- Holds a spray hose under the arm of a crop-spraying drone.
- The arm is an eight-sided aluminium tube, 40 mm across flats, with 4 mm corner radii and a flat facing down. Datum: its centre line.
- The hose is 8 mm outside and runs parallel to the arm, below it. Further out it passes under the arm's folding hinge, which reaches 29 mm below the datum. It must go in and come out by hand, without being threaded through.
- The holder is fitted over the arm's inner end before the arm goes into the drone's body, and must then stay put without marking or piercing the tube.
- Free length on the arm: 90 mm.
- Loads: the hose's weight, vibration and light tugs. Constantly wetted by spray, then dried.
- Needed: 24,000 a year.

With no hole allowed in the tube, the grip has to come from the band itself. Its eight-sided bore is 39.3 mm across flats, 0.72 mm tight on the arm, a stretch of 1.8 %. The flats keep it from turning. Chamfers of 0.6 mm at both mouths start it on the tube.

Polypropylene suits this because it doesn't swell in the spray, so the fit stays the same wet or dry. It does creep, and the grip that remains is to be tested.

The band is 1.5 mm thick and 5.6 mm wide. A 3 mm web carries the hook below it, with the hose's centre 34.5 mm under the arm's. That puts the hose's top 30.5 mm down at the holder, lower than the hinge. The hook has an 8 mm bore and a 6.4 mm mouth, so the hose snaps past the lips; outside these the mouth flares to guide it in.

Apart from the chamfers the profile is constant along the arm, so it moulds in a simple tool parted at half its width.

The model, in OpenSCAD:

```openscad
// Inner ring.

$fn = 96;

LEAD_IN = 0.6;
ARM_AF = 40;
ARM_CORNER = 4;
RING_W = 5.6;
RING_T = 1.5;
HOSE_D = 8;
HOOK_MOUTH = 6.4;
RING_BORE = 0.982;  // of its tube's size; the rings are black polypropylene, which doesn't swell in the spray
eps = 0.01;

across = ARM_AF * RING_BORE;

function polar(radius, angle) = radius * [cos(angle), sin(angle)];

function octagon(across) = [for (k = [0:7]) polar(across / 2 / cos(22.5), 22.5 + 45 * k)];

// An octagon with rounded corners.
module outline(across, radius) {
    hull()
        for (p = octagon(across - 2 * radius))
            translate(p) circle(radius);
}

// The chamfer round the top of the seat.
module lead_in(across, radius) {
    translate([0, 0, RING_W / 2 - LEAD_IN - eps])
        hull()
            for (p = octagon(across - 2 * radius))
                translate(p)
                    cylinder(h = LEAD_IN + 2 * eps, r1 = radius - eps, r2 = radius + LEAD_IN + eps);
}

// A band round a tube, with a hook under it that the 8 mm hose snaps into.
module hose_ring(across, corner, reach) {
    centre = -reach - RING_T - 13;
    jaw = HOOK_MOUTH / 2;
    mouth = [[jaw, centre], [jaw, centre - 2.9], [jaw + 1.5, centre - 5.5]];

    difference() {
        linear_extrude(RING_W, center = true)
            difference() {
                union() {
                    outline(across + 2 * RING_T, corner + RING_T);
                    translate([0, -reach - 5.5]) square([3, 10], center = true);
                    translate([0, centre]) circle(HOSE_D / 2 + RING_T);
                }
                translate([0, centre]) circle(HOSE_D / 2);
                outline(across, corner);
                polygon(concat(mouth, [for (i = [2:-1:0]) [-mouth[i][0], mouth[i][1]]]));
            }
        for (side = [0, 1])
            mirror([0, 0, side]) lead_in(across, corner);
    }
}

hose_ring(across, ARM_CORNER, ARM_AF / 2);
```
